A patient's heel rests against a steel plate at the back of an exerciser's foot tray, and this part cushions it. Heights are below the ankle axis: the sole's own foam ends at 73 mm, and the plate's top edge runs from 55 mm at the sides up to 51 mm across the middle 70 mm. Foam on the tray's sides leaves 106 mm of width. The heel presses and rubs for half an hour at a time, and the surface is wiped down between patients. We need 3,000 a year.

Bare skin or a sock against steel calls for something soft that doesn't soak up water, so I choose closed-cell EVA foam, 3 mm thick and self-adhesive. A steel-rule die cuts the outline in one stroke.

The piece fills the 106 mm between the side foams and stands on the sole's foam, so no steel shows in the corners. Its top follows the plate's crown but stands about 1 mm above it, at 50 mm below the axis in the middle, so the heel meets foam before the plate's edge. The blends in that edge have a 60 mm radius, and the upper corners 2 mm, since a sharp foam corner is the first place to peel.

The model, in FreeCAD:

```python
"""Heel liner, drawn lying flat: x across the tray, y up from the ankle axis, z from the plate towards the heel."""

import math

import FreeCAD as App
import Part
from FreeCAD import Vector

T = 3  # sheet of the foot tray
LINER_T = 3
TRAY_Y = 60
SOLE_Z = -79
HEEL_TOP = -53
SIDE_LINER_T = 4
TRAY_IN = TRAY_Y - T


def outline(*corners):
    """A polygon of (x, y) or (x, y, corner radius)."""
    points = [Vector(c[0], c[1], 0) for c in corners]
    bends = []
    for i, corner in enumerate(corners):
        p = points[i]
        if len(corner) == 2:
            bends.append((p,))
            continue
        radius = corner[2]
        back = (points[i - 1] - p).normalize()
        ahead = (points[(i + 1) % len(points)] - p).normalize()
        half_angle = back.getAngle(ahead) / 2
        setback = radius / math.tan(half_angle)
        middle = p + (back + ahead).normalize() * (radius / math.sin(half_angle) - radius)
        bends.append((p + back * setback, middle, p + ahead * setback))
    edges = []
    for bend, following in zip(bends, bends[1:] + bends[:1]):
        if len(bend) == 3:
            edges.append(Part.Arc(*bend).toShape())
        edges.append(Part.LineSegment(bend[-1], following[0]).toShape())
    return Part.Face(Part.Wire(edges))


low, half = SOLE_Z + T + LINER_T, TRAY_IN - SIDE_LINER_T

profile = outline((-half, low, 1), (half, low, 1), (half, HEEL_TOP, 2), (35, HEEL_TOP + 3, 60), (-35, HEEL_TOP + 3, 60), (-half, HEEL_TOP, 2))
result = profile.extrude(Vector(0, 0, LINER_T))
Part.show(result)
```
